Please design the small mould that closes the neck of a polypropylene centrifuge tube. It sits loose on the neck. A hot rod presses it down, then lifts away while the plastic sets. We need 400 a year.

Heights are from the top of the tube's bell.

- **Neck:** 4.9 mm outside, 0.65 mm wall, 9.6 mm high at the bore. Its rim is rounded like a dome of 2.5 mm radius and falls to 8.4 mm at the outside. It melts down by 4 mm into a closed dome, which may stand at most 7.5 mm high.
- **Rod:** a flat face 11 mm across, at up to 256 °C, pressing with 18 N. It stops at 7.2 mm. The mould must not touch the bell.
- **Cooling strip:** 3 mm thick aluminium, underside at 5.2 mm before melting. It has an 8 mm hole round the neck, with a recess 9.8 mm across and 0.5 mm deep underneath. It must rest on the mould with its 0.15 N share of weight, sink with it and draw out its heat. The rod must press only on the mould.

The part must heat quickly under the rod and cool quickly through the strip, so I choose bare 6061 aluminium. It is turned from bar; the cavity is drilled and its dome finished with a ball mill.

A 5 mm cavity slips over the 4.9 mm neck, and a 0.3 mm chamfer leads it on. The cavity ends in a hemisphere under a 0.8 mm roof, which keeps the heat path short. With the rod at 7.2 mm, the dome ends at 6.4 mm.

The cap is 6 mm long. It therefore stops 1.2 mm above the bell, and stands 3 mm above the strip to meet the rod first.

Its 7.5 mm body has 0.25 mm of play all round in the strip's hole. A flange 9 mm across and 0.5 mm thick fills the recess's depth and carries the strip. The strip's 0.15 N is about 30 times the cap's own weight, and holds it down while the plug sets.

CAD program (build123d, mm):

```python
"""Cap. Slips over a neck; its domed cavity moulds the melt into a plug, and its flange carries the neck strip, which chills it. z = 0 is its open end, 5.2 mm above the bell before melting."""

from build123d import *

NECK_STRIP_T = 3
CAP_D, CAP_H = 7.5, 3
CAP_CAVITY = 5
CAP_ROOF = 0.8
CAP_FLANGE_D = 9
CAP_FLANGE_T = 0.5
LEAD_IN = 0.3
LOW = (Align.CENTER, Align.CENTER, Align.MIN)


def rim(builder, z, d):
    """The round edge of that diameter at that height."""
    return builder.edges().filter_by(GeomType.CIRCLE).filter_by(lambda e: abs(e.arc_center.Z - z) < 0.01 and abs(2 * e.radius - d) < 0.01)


CAP_L, CAP_EDGE = NECK_STRIP_T + CAP_H, 1
DOME_Z = CAP_L - CAP_ROOF - CAP_CAVITY / 2

with BuildPart() as p:
    Cylinder(CAP_D / 2, CAP_L, align=LOW)
    Cylinder(CAP_FLANGE_D / 2, CAP_FLANGE_T, align=LOW)
    fillet(rim(p, CAP_L, CAP_D), CAP_EDGE)
    Cylinder(CAP_CAVITY / 2, DOME_Z, align=LOW, mode=Mode.SUBTRACT)
    chamfer(rim(p, 0, CAP_CAVITY), LEAD_IN)
    with Locations((0, 0, DOME_Z)):
        Sphere(CAP_CAVITY / 2, mode=Mode.SUBTRACT)

result = p.part
```
